Two lengths of conveyor side rail meet end to end, 2 mm apart. Your part joins them from inside, one on each side of the conveyor.

Take the joint's middle as zero along the rail, and the belt's face as zero depth. The rails are channels with 3 mm webs. Each web has two 6.6 mm holes, 28 mm from the joint, at depths 30 and 90. Inside, the web is flat between depths 16 and 104. A return roller's axle, tapped M8, ends against your part at 60 mm on the upper side, depth 85; its screw comes through the web.

The joint bends with about 40 N m. Screws go in from outside, and the fitter should not have to hold nuts. The yearly need is 200.

The fitter works from outside only, so the plate carries the threads itself: four tapped M6 holes matching the webs. That sets the thickness at 6 mm, one screw diameter of thread in S235.

Each rail is held by only two of the four screws, 60 mm apart, and the whole moment passes through each pair, so 40 N m puts 40 / 0.06 = 670 N on each screw. A tightened M6 clamps with about 9 kN, and at a friction of 0.12 that holds 1.1 kN.

The plate is 160 mm long and reaches from depth 18 to 102. That stays 2 mm off the rails' bend radii, so it lies flat against both webs and lines them up. The length takes in the roller's screw at 60 mm, which has a plain 9 mm hole, because its thread is in the axle.

It is laser-cut and then tapped. Corners are rounded to 4 mm, and one plate fits either side when turned over.

The part in CadQuery (millimetres):

```python
"""Splice plate."""

import cadquery as cq

CLEARANCE = {3: 3.4, 4: 4.5, 5: 5.5, 6: 6.6, 8: 9, 10: 11, 12: 13.5, 16: 17.5, 20: 22}
FISH_THICK = 6
SPLICE = -2110
RETURN_DEPTH = -85


def grid(xs, ys):
    return [(x, y) for x in xs for y in ys]


SPLICE_AXLE = (SPLICE + 60, RETURN_DEPTH)
SPLICE_SPOTS = grid((SPLICE - 28, SPLICE + 28), (-30, -90))


def about(origin, spots):
    return [(x - origin[0], y - origin[1]) for x, y in spots]


thickness = FISH_THICK

result = (
    cq.Workplane("XY")
    .box(160, 84, thickness, centered=(True, True, False))
    .edges("|Z")
    .fillet(4)
    .translate((0, -60, 0))
    .faces(">Z")
    .workplane(origin=(0, 0, 0))
    .pushPoints(about((SPLICE, 0), [SPLICE_AXLE]))
    .hole(CLEARANCE[8])
    .faces(">Z")
    .workplane(origin=(0, 0, 0))
    .pushPoints(about((SPLICE, 0), SPLICE_SPOTS))
    .hole(6)
)
```
